- Cross member of a drone's landing gear: it runs under the belly and down to a skid on each side. Two per craft, 72 a year.
- Datum: the middle of its level part; x across, z up.
- It lies in two saddles with grooves 22.2 mm wide, which end at x = ±65. An M5 bolt goes through each saddle, fore and aft, at x = ±58.
- Skids: 22 mm tubes running fore and aft at x = ±268, 223 mm lower, joined for good.
- Wire stays run from each leg, near the skid, to the far saddle bolt. They need an M5 bolt through the leg.
- Hard landing: 35 kg at 3 g on four legs, about 260 N up at each skid.
- Wet grass, gravel; weight matters.

One bent tube avoids joints at the knees, where a welded corner would be soft. The saddles set 22 mm outside diameter; the wall is my choice.

From the skid to the saddle's end is 203 mm, so 260 N makes 53 N m. With a 2.5 mm wall the tube has 673 mm³, and sees 78 MPa even without help from the stays. 6061-T6 carries that about three times over.

The legs slope at 58° and the bends have a radius of 66 mm, three diameters, so the tube doesn't flatten. It is bent in the softer T4 temper and hardened to T6 by ageing afterwards.

All four bolt holes are 5.5 mm and run fore and aft, through the middle of the section, where bending stress is near zero. The holes for the stays sit 60 mm up the leg from the skid's axis, clear of the weld.

Each end is notched to the skid's 22 mm round. The tube stops 4 mm short of the skid's axis, so the notch has no feather edge to burn away in welding.

The part in FreeCAD (millimetres):

```python
"""Bow."""

import math

import FreeCAD as App
import Part
from FreeCAD import Vector

AXLE_Z = 295
CLEAR = {3: 3.4, 4: 4.5, 5: 5.5}
DECK_T = 2
FLOOR = -42
TUBE_D = 22
BOW_WALL = 2.5
SKID_X = 268
LEG_SLOPE = 58
BOW_BEND = 66
SADDLE = 6
BOW_Z = AXLE_Z + FLOOR - DECK_T - SADDLE - TUBE_D / 2
BOW_DROP = BOW_Z - TUBE_D / 2
BOW_CORNER = SKID_X - BOW_DROP / math.tan(math.radians(LEG_SLOPE))
STAY_LOW, STAY_TOP_X = 60, 58  # up the leg from the skid; along the bow
Y = Vector(0, 1, 0)


def drill(x, z, d, length):
    """Round cutter across the bow, centred on its neutral plane."""
    return Part.makeCylinder(d / 2, length, Vector(x, length / 2, z), -Y)


LEG_WAY = Vector(math.cos(math.radians(LEG_SLOPE)), 0, -math.sin(math.radians(LEG_SLOPE)))
STAY_ENDS = [Vector(SKID_X, 0, -BOW_DROP) - LEG_WAY * STAY_LOW, Vector(-STAY_TOP_X, 0, 0)]
BOW_HOLES = [drill(s * p.x, p.z, CLEAR[5], TUBE_D + 2) for p in STAY_ENDS for s in (1, -1)]  # in the neutral plane only
BOW_HOLES += [drill(s * SKID_X, -BOW_DROP, TUBE_D, 2 * TUBE_D) for s in (1, -1)]  # the ends are notched to the skids


def opposite(p):
    """The same point on the other side of the bow."""
    return Vector(-p.x, p.y, p.z)


BOW_SHORT = 4  # the tube ends before the skid's axis, which leaves no feather edge

foot = Vector(SKID_X, 0, -BOW_DROP) - LEG_WAY * BOW_SHORT

# each bend runs from the leg, over its middle, to the top of the bow
half_turn = math.radians(LEG_SLOPE / 2)
tangent = BOW_BEND * math.tan(half_turn)
bend_leg = Vector(BOW_CORNER, 0, 0) + LEG_WAY * tangent
bend_top = Vector(BOW_CORNER - tangent, 0, 0)
bend_mid = bend_top + Vector(BOW_BEND * math.sin(half_turn), 0, BOW_BEND * (math.cos(half_turn) - 1))

path = Part.Wire([
    Part.LineSegment(foot, bend_leg).toShape(),
    Part.Arc(bend_leg, bend_mid, bend_top).toShape(),
    Part.LineSegment(bend_top, opposite(bend_top)).toShape(),
    Part.Arc(opposite(bend_top), opposite(bend_mid), opposite(bend_leg)).toShape(),
    Part.LineSegment(opposite(bend_leg), opposite(foot)).toShape(),
])


def rod(radius):
    """Solid round bar along the path."""
    section = Part.Wire([Part.Circle(foot, LEG_WAY, radius).toShape()])
    return path.makePipeShell([section], True, False)


bow = rod(TUBE_D / 2).cut(rod(TUBE_D / 2 - BOW_WALL))
for hole in BOW_HOLES:
    bow = bow.cut(hole)

result = bow.removeSplitter()
Part.show(result)
```
